Electronics of under 1 kg hang in the middle of an underwater glider's dry hull on one carrier, 20 a year, fixed at its aft end only, to a ring with M4 threads 93 mm from the axis at the bottom and 60° to each side of it. Measured forward from the ring, boards of 76 × 116 and 56 × 116 mm stand on top at 102 and 174 mm, three radio modules 44 mm long at 33 mm, and a 40 × 50 mm board and a 48 × 70 × 18 mm battery underneath at 100 and 172 mm, all with M3 screws. Four cable tie mounts with M3 studs stand on top, 63.5 mm to each side of the middle: at 26 and 62 mm to port, at 26 and 125 mm to starboard. The mounting surface lies 20 mm below the axis, wires come through the ring from behind, and a hull section slides over it all from the front, with a bore of 204 mm over the first 17 mm from the ring and 177.8 mm beyond.

A plate held at one end must be stiff along its length. A flat deck 216 mm long and 150 mm wide has both long edges bent down 20 mm, which makes it a shallow channel. Its lower corners lie 85 mm from the axis, 4 mm inside the passing hull.

The aft edge is bent down too, into a curved apron that reaches the three M4 threads. A 90 × 36 mm window in it lets the stern's wires through, and a 12 mm hole in the deck takes wires to the underside.

At 3 mm thick, the sheet holds about six turns of M3 thread, so boards and battery need no loose nuts. The radio modules have threads of their own and are screwed from below through plain holes.

Aluminium 5052-H32 bends to the 4 mm inside radius without cracking, where 6061-T6 might. The blank is laser-cut, bent along three edges and tapped. The four holes for the tie mounts end only 3 mm from the long bends, where bending would draw them oval, so they are drilled afterwards.

CAD program (CadQuery, mm):

```python
"""Tray. x runs forward from the ring and y to port; z = 0 is the mounting surface, 20 below the hull's axis."""

from math import cos, radians, sin
import cadquery as cq

HULL_R = 110
RING_TAP_R = 93
TRAY_Z = -20
TRAY_L = 216
TRAY_W = 150
TRAY_T = 3.04
TRAY_LIP = 20
TRAY_NECK = 120
TRAY_BEND = 4
TRAY_LIP_FROM = 16
BOARDS = {"controller": (102, 76, 116), "driver": (174, 56, 116), "release": (100, 40, 50)}  # middle along the tray, length, width
MODULE_X, MODULE_L = 33, 44
MODULES = {"satellite": (-38, 41, 13), "radio": (4, 36, 11), "gps": (41, 30, 10)}  # y, width, height
RESERVE_X = 172
RESERVE_SIZE = (48, 70, 18)
GROMMET_D = 12
CLEARANCE = {3: 3.4, 4: 4.5}  # ISO 273


def polar(r, count, start=0):
    return [(r * cos(radians(start + 360 * k / count)), r * sin(radians(start + 360 * k / count))) for k in range(count)]


def corners(x, y):
    return [(x, y), (-x, y), (-x, -y), (x, -y)]


RING_TAPS = polar(RING_TAP_R, 6, 30)
BOARD_EDGE = 4.5


def board_holes(name):
    _, length, width = BOARDS[name]
    return corners(length / 2 - BOARD_EDGE, width / 2 - BOARD_EDGE)


def board_posts(name):
    return [(BOARDS[name][0] + x, y) for x, y in board_holes(name)]


TRUNK_Y = 63.5
TRAY_PASS = (63.5, -42)
TIE_MOUNTS = [(26, -TRUNK_Y), (125, -TRUNK_Y), (26, TRUNK_Y), (62, TRUNK_Y)]
RESERVE_BOLTS = [(0, s * (RESERVE_SIZE[1] / 2 + 8)) for s in (1, -1)]
TRAY_TAPS = [*[p for name in BOARDS for p in board_posts(name)], *TIE_MOUNTS, *[(RESERVE_X + x, y) for x, y in RESERVE_BOLTS]]
TRAY_MODULE_HOLES = [(MODULE_X + s * (MODULE_L / 2 - 5), y) for y, *_ in MODULES.values() for s in (1, -1)]
TRAY_BOLTS = [(y, z - TRAY_Z) for y, z in RING_TAPS[3:]]

edge = TRAY_BEND + TRAY_T


def tray_deck():
    """The flat with its two side lips."""
    length = TRAY_L - TRAY_LIP_FROM
    base = cq.Workplane("XY", origin=(TRAY_LIP_FROM, 0, -TRAY_LIP))
    inside = (
        base.box(length, TRAY_W - 2 * TRAY_T, TRAY_LIP - TRAY_T, centered=(False, True, False))
        .edges("|X and >Z").fillet(TRAY_BEND)
    )
    return (
        base.box(length, TRAY_W, TRAY_LIP, centered=(False, True, False))
        .edges("|X and >Z").fillet(edge)
        .cut(inside)
    )


def tray_neck():
    """The bend from the flat down to the apron."""
    length, height = edge + TRAY_LIP_FROM, edge + 12
    inside = (
        cq.Workplane("XY", origin=(TRAY_T, 0, -height))
        .box(length, TRAY_NECK, height - TRAY_T, centered=(False, True, False))
        .edges("|Y and <X and >Z").fillet(TRAY_BEND)
    )
    return (
        cq.Workplane("XY", origin=(0, 0, -height))
        .box(length, TRAY_NECK, height, centered=(False, True, False))
        .edges("|Y and <X and >Z").fillet(edge)
        .cut(inside)
    )


def tray_flange():
    """The apron that bolts to the ring, in y and z, with the stern wires' window."""
    below = (
        cq.Workplane("XY", origin=(0, 0, -edge - 11 - HULL_R))
        .box(TRAY_T, 2 * HULL_R, HULL_R, centered=(False, True, False))
    )
    openings = (
        cq.Workplane("YZ")
        .pushPoints([(0, -42)]).slot2D(90, 36)
        .pushPoints(TRAY_BOLTS).circle(CLEARANCE[4] / 2)
        .extrude(TRAY_T)
    )
    return (
        cq.Workplane("YZ", origin=(0, 0, -TRAY_Z))
        .circle(RING_TAP_R + 7)
        .extrude(TRAY_T)
        .intersect(below)
        .cut(openings)
    )


deck_holes = (
    cq.Workplane("XY")
    .pushPoints(TRAY_TAPS).circle(3 / 2)
    .pushPoints(TRAY_MODULE_HOLES).circle(CLEARANCE[3] / 2)
    .pushPoints([TRAY_PASS]).circle(GROMMET_D / 2)
    .extrude(-TRAY_T)
)

tray = tray_deck().union(tray_neck()).union(tray_flange()).cut(deck_holes)

result = tray
```
